Wanted: the body of a pull-out container for a round cleaning robot, holding at least 200 ml of dust and 200 ml of water apart.

Datum: the floor under the robot's centre; x forward, y left, z up.

- Bay: front wall at x −57 for |y| < 79, at −82 out to |y| 125.9. Floor z 23.5, but 13.2 for |y| < 37.9; open below behind x −94.5, where the mop carrier hangs. Outer radius 163.2.
- A 2 mm cover is joined on at z 69.
- Dirt enters by 44 × 15 mm at y 8, z 29.5. Air leaves by 36 × 6.2 mm at y −39, z 63.7.
- Level filter, z 52 to 60.5, 65 × 116 mm.
- Lid pins, 3.6 mm, at x −67.1, z 67.1.
- Pump, 16 × 12 mm, at (−88, −68.5); its plug, 12 × 5 mm, in front at z 34. A 2.2 mm screw at (−75, −68.5) holds its ear at z 36.
- Hoses, 3.5 mm: suction from the tank at y −71.5, z 66; delivery down through the floor at (−110, −65.5) to the mop carrier.
- Release key at the rear, 70 mm wide, moving down 3 mm from z 51.
- Mop carrier below: lips 10 mm wide at x −97 to −100, y ±95; snap hooks at x −145, y ±52.5.
- One hand pulls it out. 60,000 a year.

Dirt, filter and air outlet all lie near the middle, so the dust chamber goes there and the water runs round it at the sides and rear. Separate dry rooms hold the pump and the release.

The chamber is 66.5 × 117 mm. With a level floor it would hold 206 ml below the filter, before draft. Using the bay's deeper middle brings it to about 250 ml. The tank has some 6,050 mm² of plan and 43.5 mm of depth, or 260 ml.

It is moulded in smoked ABS, with all rooms open upward, so one core forms them and one cover, with the lid in it, closes them. A slide at the rear draws the grip pocket, 50 × 22 mm, and the window for the release. Another at the front draws the ports.

Two lugs below take the mop carrier's lips, and two holes in the floor take its hooks. Ledges carry the filter at z 52. The pump's room has a 5 mm drain hole, which lets a leak run out before it reaches the plug, whose opening starts 8 mm above the hole's mouth. A 2 mm hole is too small: surface tension (4 × 0.072 N/m ÷ 2 mm = 144 Pa) can hold nearly 15 mm of water above it. At 5 mm that falls to 58 Pa, or less than 6 mm. The hole lies at (−101, −67), clear of the room's wall.

CAD program (build123d, mm):

```python
"""Bin."""

import math
from functools import cache
from build123d import *

WALL = 2
DRAFT = 0.6
CORNER = WALL / 2  # radius in the inside corners
PLAY = 0.2  # between moulded pieces that run on each other
LEAD = 0.4  # chamfer that leads a pin, bush or shaft into its seat
BOSS = 6
PILOT = 2.3
SMALL_BOSS = 4.6
SMALL_PILOT = 1.7
SHELL_R = 163.2
BAND_Z = 23.5
DUCT_Y = 8
DUCT_Z = 29.5
DUCT = (44, 15)
OUTLET_Y, OUTLET_Z, OUTLET = -39, 63.7, (36, 6.2)
BIN_Y = 125
BIN_RIM_Z = 69
SUMP_Y = 37.5
SUMP_Z = 13.5
RELEASE_Y, RELEASE_Z, RELEASE_TRAVEL = 35, 51, 3
GRIP, GRIP_Z = (50, 22), 32
PANEL_Y, PANEL_Z = (44, 57), (35, 65)
BIN_FRONT_X = -59.5
BIN_WING_X = -83
BIN_NOSE_Y = 78
DUST_X, DUST_Y, DRY_X, PUMP_ROOM_X = -128, 58.5, -140, -114
FILTER_Z = (52, 60.5)
LID_HINGE = (-67.1, 67.1)
LID_PIN = 3.6
PUMP_AT = (-88, -68.5)
DRIP_X = -110
PUMP_CONTACT_Z = 34
PUMP_CONTACT = (12, 5)
RELEASE_SPRING_X = -144.8
WEEP_AT = (-101, -67)
MOP_X = -95
LATCH_Y = 52.5
LATCH_HOOK_X = -145
LATCH_HOLE_Y = (-6, 1)
LUG_Y, LUG_W, LIP = 95, 10, (3, 1.8)  # the carrier's front lips (reach, thickness) hook over two lugs of the container


def lean(height, draft=DRAFT):
    """How far a drafted wall moves over a height."""
    return height * math.tan(math.radians(draft))


def disc(d, *centres):
    with BuildSketch() as sketch:
        with Locations(*centres or [(0, 0)]):
            Circle(d / 2)
    return sketch.sketch


def rect(x0, x1, y0, y1, r=0):
    with BuildSketch() as sketch:
        with Locations(((x0 + x1) / 2, (y0 + y1) / 2)):
            if r:
                RectangleRounded(abs(x1 - x0), abs(y1 - y0), r)
            else:
                Rectangle(abs(x1 - x0), abs(y1 - y0))
    return sketch.sketch


def tile(size, at=(0, 0), r=0, grow=0):
    w, h = size[0] / 2 + grow, size[1] / 2 + grow
    return rect(at[0] - w, at[0] + w, at[1] - h, at[1] + h, r)


def outline(*points):
    """A closed outline through points; (x, y, r) rounds that corner."""
    with BuildSketch() as sketch:
        with BuildLine():
            Polyline(*[p[:2] for p in points], close=True)
        make_face()
        for x, y, r in (p for p in points if len(p) == 3):
            fillet(sketch.vertices().sort_by_distance((x, y, 0))[0], r)
    return sketch.sketch


def both(profile):
    """A profile and its image on the robot's other side."""
    return [profile, profile.mirror(Plane.XZ)]


def tapered(profile, z0, z1, draft=DRAFT, on=Plane.XY):
    """Solids of a profile drawn at z0 and extruded to z1, narrowing on the way by the draft."""
    solids = []
    for face in (f for p in (profile if isinstance(profile, list) else [profile]) for f in p.faces()):
        solid = Solid.extrude(face.moved(Location((0, 0, z0))), (0, 0, z1 - z0))
        if draft:
            sides = [f for f in solid.faces() if abs(f.normal_at().Z) < 0.5]
            solid = solid.draft(sides, Plane((0, 0, z0), z_dir=(0, 0, z1 - z0)), draft)
        solids.append(solid.moved(on.location))
    return solids


def pad(profile, z0, z1, draft=DRAFT, on=Plane.XY):
    add(tapered(profile, z0, z1, draft, on))


def pocket(profile, z0, z1, draft=DRAFT, on=Plane.XY):
    add(tapered(profile, z0, z1, draft, on), mode=Mode.SUBTRACT)


def bore(d, centres, z0, z1, on=Plane.XY):
    """Holes that a plain core pin makes."""
    pocket(disc(d, *centres), z0, z1, 0, on)


def cores(d, centres, mouth, floor, on=Plane.XY):
    """Tapered core pins, of diameter d half way down."""
    return tapered(disc(d + lean(abs(mouth - floor)), *centres), mouth, floor, on=on)


def cored(d, centres, mouth, floor, on=Plane.XY):
    add(cores(d, centres, mouth, floor, on), mode=Mode.SUBTRACT)


def lead_in(d, centres, face, inward, lead=LEAD, on=Plane.XY):
    """Chamfers the mouths of holes; inward is 1 where they run up from the face, -1 where they run down."""
    depth = lead + 0.1
    pocket(disc(d + 2 * lead, *centres), face, face + inward * depth, 45, on)


def trim(profile, z0, z1, draft=DRAFT, on=Plane.XY):
    add(tapered(profile, z0, z1, draft, on), mode=Mode.INTERSECT)


def cove(radius=CORNER, where=lambda edge: True):
    """Rounds the inside corners of the part in hand."""
    normals, corners = {}, []
    for face in faces():
        for edge in filter(where, face.edges()):
            normal = face.normal_at(edge @ 0.5)
            if edge in normals and normals[edge].cross(normal).dot(edge % 0.5) > 0.3:
                corners.append(edge)
            normals[edge] = normal
    fillet(corners, radius)


def turned(*points, at=(0, 0), seam=0):
    """A solid of revolution about a vertical axis, from an outline of (radius, z)."""
    section = outline(*points).face().moved(Plane.XZ.location)
    return Solid.revolve(section, 360, Axis.Z).moved(Location((*at, 0), (0, 0, seam)))


def screw_bosses(centres, root, top, small=False, depth=None):
    """Bosses that rise from root to top, each with its pilot hole."""
    way = math.copysign(1, top - root)
    pad(disc(SMALL_BOSS if small else BOSS, *centres), top, root, -DRAFT)
    cored(SMALL_PILOT if small else PILOT, centres, top, top - way * (depth or abs(top - root)))


ACROSS = Plane.YZ  # u = y, v = z, w = x
BIN_FLOOR_Z = BAND_Z + WALL
GRIP_ROOF_Z = GRIP_Z + GRIP[1] / 2 + WALL
FLAP_STUDS = [(DUCT_Y - 14, 45.5), (DUCT_Y + 14, 45.5)]
PUMP_SCREW, PUMP_SEAT_Z = (PUMP_AT[0] + 13, PUMP_AT[1]), 36
HOSE_D, HOSE_Y, HOSE_Z = 3.5, 3, 66
GLAND_AT = (PUMP_AT[1] - HOSE_Y, HOSE_Z)
DRIP_AT = (DRIP_X, PUMP_AT[1] + HOSE_Y)


def bin_plan(inset=0.0):
    steps = [(BIN_FRONT_X - inset, BIN_NOSE_Y - inset, 4 - inset), (BIN_WING_X - inset, BIN_NOSE_Y - inset), (BIN_WING_X - inset, BIN_Y - inset, max(3 - inset, 0.5)), (-170, BIN_Y - inset)]
    return outline(*steps, *[(p[0], -p[1], *p[2:]) for p in steps[::-1]]) & disc(2 * (SHELL_R - 0.2 - inset))


def grip_pocket():
    room = tapered(tile(GRIP, (0, GRIP_Z), 1.5, -0.3), DRY_X - 0.3, -200, -1, ACROSS)[0]
    return room.fillet(CORNER, room.edges().group_by(Axis.X)[-1])


def release_window():
    return tapered(rect(-200, -155, -RELEASE_Y - 0.2, RELEASE_Y + 0.2), BIN_RIM_Z, RELEASE_Z - RELEASE_TRAVEL)[0]


def bin_panels():
    """Two shallow panels in the rear face, each sunk in a frame."""
    def recess(side, grow, depth):
        skin = turned((SHELL_R - depth - 0.7, BAND_Z), (200, BAND_Z), (200, BIN_RIM_Z), (SHELL_R - depth - 0.2, BIN_RIM_Z))
        return skin & tapered(rect(side * (PANEL_Y[0] - grow), side * (PANEL_Y[1] + grow), PANEL_Z[0] - grow, PANEL_Z[1] + grow, 1.5 + grow), -148, -190, -1, ACROSS)[0]

    return [recess(side, 0, 0.8) + recess(side, 1.5, 0.4) for side in (1, -1)]


def gland_section(grow=0.0):
    """The notch in the wall between tank and pump, about the suction hose."""
    top = BIN_RIM_Z - HOSE_Z + grow
    return outline((-3.1 - grow, top), (-2.5 - grow, -2.8 - grow, 1.5), (2.5 + grow, -2.8 - grow, 1.5), (3.1 + grow, top))


def water_plan(grow=0.0):
    """The tank: all that lies behind the wings' front walls, less dust chamber, release room and pump room."""
    rooms = [rect(DUST_X - 2.4 + grow, 0, grow - DUST_Y - 2.4, DUST_Y + 2.4 - grow), rect(-170, DRY_X + 1.8 - grow, grow - DUST_Y - 1.8, DUST_Y + 1.8 - grow),
             rect(PUMP_ROOM_X - 1.8 + grow, 0, grow + 0.2 - BIN_NOSE_Y, 0)]
    return (rect(-170, BIN_WING_X - WALL + grow, WALL - BIN_Y - grow, BIN_Y - WALL + grow, 1 + grow) & disc(2 * (SHELL_R - 0.2 - WALL + grow))) - rooms


def bin_front_ports():
    ports = [tile(DUCT, (DUCT_Y, DUCT_Z), 3, -0.3), tile(OUTLET, (OUTLET_Y, OUTLET_Z), 2, -0.1)]
    plain = [tile(PUMP_CONTACT, (PUMP_AT[1], PUMP_CONTACT_Z), 1), disc(2.6, *FLAP_STUDS)]
    throats = [rect(y - LUG_W / 2 - 1, y + LUG_W / 2 + 1, BAND_Z - LIP[1] - PLAY, BAND_Z) for y in (LUG_Y, -LUG_Y)]  # of the mop's lugs
    return tapered(ports, BIN_FRONT_X - 4, -20, -1, ACROSS) + tapered(plain, BIN_FRONT_X - 4, -20, 0, ACROSS) + tapered(throats, MOP_X - WALL - LIP[0] - 0.1, -20, -DRAFT, ACROSS)


@cache
def make_bin():
    nose = BIN_FRONT_X - WALL
    dust = rect(DUST_X, nose, -DUST_Y, DUST_Y, 3)
    dry = rect(-170, DRY_X, -DUST_Y, DUST_Y) & bin_plan(WALL)
    pump = rect(PUMP_ROOM_X, nose, -BIN_NOSE_Y + WALL, -DUST_Y - 2.4, 2)
    corner = rect(BIN_WING_X, nose, DUST_Y + 2.4, BIN_NOSE_Y - WALL, 2)  # keeps the water away from the hinge's seat
    with BuildPart() as tub:
        with BuildPart():
            pad(bin_plan(), BIN_RIM_Z, SUMP_Z)
            pocket(both(rect(-170, 0, SUMP_Y - 0.1, 140)), SUMP_Z, BAND_Z)
            cove(0.6, lambda edge: edge.center().Z < BAND_Z + 1)
        with BuildPart(mode=Mode.SUBTRACT):  # the five rooms
            pad([dust, dry, pump, corner, water_plan()], BIN_RIM_Z, SUMP_Z + WALL)
            pocket(both(rect(-170, 0, SUMP_Y - WALL - 0.1, 140)), SUMP_Z, BIN_FLOOR_Z)
        # grip pocket, its thick floor cored from below
        with BuildPart():
            pad(rect(-170, DRY_X + 0.5, -GRIP[0] / 2 - 2.3, GRIP[0] / 2 + 2.3), SUMP_Z + 1, GRIP_ROOF_Z)
            trim(bin_plan(1), BIN_RIM_Z, SUMP_Z)
        pocket(rect(-170, DRY_X - 0.5, -GRIP[0] / 2, GRIP[0] / 2) & bin_plan(WALL + 0.6), SUMP_Z, GRIP_Z - GRIP[1] / 2 - 1.8)
        pad([p for x in (-76, -116) for p in both(rect(x - 1, x + 1, DUST_Y - 5, DUST_Y + 0.5))], BAND_Z + 1, FILTER_Z[0])  # filter ledges
        cove()
        pad(disc(3.6, (RELEASE_SPRING_X, 0)), GRIP_ROOF_Z - 0.5, GRIP_ROOF_Z + 2.5, 5)
        # hinge seats, pump boss, hose ways, a drain for the pump room, and lugs and latch holes for the mop
        pocket(both(tile((LID_PIN + 2 * PLAY, 2.5), (LID_HINGE[0], DUST_Y + 0.25))), BIN_RIM_Z, LID_HINGE[1] - LID_PIN / 2 - PLAY, 0)
        screw_bosses([PUMP_SCREW], BAND_Z + 1, PUMP_SEAT_Z, small=True, depth=10)
        pocket(gland_section().moved(Pos(GLAND_AT)), PUMP_ROOM_X - 3, PUMP_ROOM_X + 1, 0, ACROSS)
        bore(HOSE_D - 0.2, [DRIP_AT], BAND_Z, BIN_FLOOR_Z)
        lead_in(HOSE_D - 0.2, [DRIP_AT], BIN_FLOOR_Z, -1)
        bore(5, [WEEP_AT], BAND_Z, BIN_FLOOR_Z)  # in a smaller drain, surface tension could hold a leak up to the plug
        pad(both(rect(MOP_X - WALL - LIP[0] - 2.6, MOP_X - WALL - 0.3, LUG_Y - LUG_W / 2, LUG_Y + LUG_W / 2)), BAND_Z, BAND_Z - LIP[1] - PLAY - WALL)
        pocket(both(rect(LATCH_HOOK_X - 3.2, LATCH_HOOK_X + 3.2, LATCH_Y + LATCH_HOLE_Y[0], LATCH_Y + LATCH_HOLE_Y[1])), BAND_Z, BIN_FLOOR_Z, 0)
        add([grip_pocket(), release_window(), *bin_panels(), *bin_front_ports()], mode=Mode.SUBTRACT)
    return tub.part


result = make_bin()
```
